Springs pull two parallel robot rods together, so that their sockets stay on their balls. This link connects the springs to one rod and travels with it; 1,200 a year.

Datum: the pivot, which crosses the rod's centre line.
- Rod socket: 19 mm round, with bosses 20 mm across along the pivot.
- Pivot: a 4 mm journal on each side, in flanged bushes 5.5 mm outside and 4 mm long, with flanges 9.5 × 0.75 mm against the bosses. Allow 0.15 mm of float a side.
- Spring pin: 6 mm, parallel to the pivot and 22 mm from it.
- Two springs, 8 mm across, hook on that pin 5 mm either side of the middle.
- Pull: 76 N for both springs.
- The rod leans up to 35° either way relative to the link.
- Low weight.

The rod has to pass through one end and two springs must hook into the other, so the link is an H: two cheeks joined by a web.

The gap between the cheeks is 21.8 mm: 20 mm of bosses, two flanges and the float. The cheeks are 3 mm thick, with 9 mm eyes and a 5 mm waist. Each carries 38 N, which on the 9 mm² left beside the spring pin's hole is only 4.2 MPa, so aluminium is ample and keeps the moving mass low.

The web's place is tight. It lies 14 to 16 mm from the pivot. At 35° of lean its near corner is 14 cos 35° − 2.5 sin 35° = 10.0 mm from the rod's centre line, against the socket's 9.5 mm; at 13 mm it would touch. The other side leaves room for the spring hooks.

It is milled from 6061 in two directions, outline and pockets, then tumbled and anodised.

CAD program (FreeCAD, mm):

```python
"""Yoke. z is the pivot, and the springs pull to +x."""

import math

import FreeCAD as App
import Part
from FreeCAD import Vector

SOCKET_BOSS = 10
PIVOT_D = 6
EYE_BORE = 5.5
EYE_FLANGE = (9.5, 0.75)
EYE_FLOAT = 0.15
YOKE_SPAN, YOKE_EYE, YOKE_WAIST, YOKE_BLEND, YOKE_CHEEK, YOKE_WEB, YOKE_CORNER = 22, 9, 5, 3.5, 3, (14, 16), 2.2
YOKE_GAP = 2 * (SOCKET_BOSS + EYE_FLOAT + EYE_FLANGE[1])
YOKE_W = YOKE_GAP + 2 * YOKE_CHEEK


def yoke_outline():
    r = YOKE_EYE / 2
    # centre of the blend between an eye and the waist
    y = YOKE_WAIST / 2 + YOKE_BLEND
    x = math.sqrt((r + YOKE_BLEND) ** 2 - y ** 2)
    centre = Vector(x, y, 0)
    on_eye = centre * (r / (r + YOKE_BLEND))
    on_waist = Vector(x, YOKE_WAIST / 2, 0)
    middle = centre + ((on_eye - centre) + (on_waist - centre)).normalize() * YOKE_BLEND

    def left(p, side):
        return Vector(p.x, side * p.y, 0)

    def right(p, side):
        return Vector(YOKE_SPAN - p.x, side * p.y, 0)

    curves = [
        Part.Arc(left(on_eye, 1), Vector(-r, 0, 0), left(on_eye, -1)),
        Part.Arc(left(on_eye, -1), left(middle, -1), left(on_waist, -1)),
        Part.LineSegment(left(on_waist, -1), right(on_waist, -1)),
        Part.Arc(right(on_waist, -1), right(middle, -1), right(on_eye, -1)),
        Part.Arc(right(on_eye, -1), Vector(YOKE_SPAN + r, 0, 0), right(on_eye, 1)),
        Part.Arc(right(on_eye, 1), right(middle, 1), right(on_waist, 1)),
        Part.LineSegment(right(on_waist, 1), left(on_waist, 1)),
        Part.Arc(left(on_waist, 1), left(middle, 1), left(on_eye, 1)),
    ]
    return Part.Face(Part.Wire([c.toShape() for c in curves]))


def window(x):
    """The rounded opening beside the web, from x to x + YOKE_SPAN."""
    box = Part.makeBox(YOKE_SPAN, 2 * YOKE_EYE, YOKE_GAP, Vector(x, -YOKE_EYE, -YOKE_GAP / 2))
    return box.makeFillet(YOKE_CORNER, [e for e in box.Edges if e.BoundBox.YLength > YOKE_EYE])


outline = yoke_outline()
outline.translate(Vector(0, 0, -YOKE_W / 2))
yoke = outline.extrude(Vector(0, 0, YOKE_W))
yoke = yoke.cut(window(YOKE_WEB[0] - YOKE_SPAN))
yoke = yoke.cut(window(YOKE_WEB[1]))
yoke = yoke.cut(Part.makeCylinder(EYE_BORE / 2, YOKE_W, Vector(0, 0, -YOKE_W / 2)))
yoke = yoke.cut(Part.makeCylinder(PIVOT_D / 2, YOKE_W, Vector(YOKE_SPAN, 0, -YOKE_W / 2)))

result = yoke.removeSplitter()
Part.show(result)
```
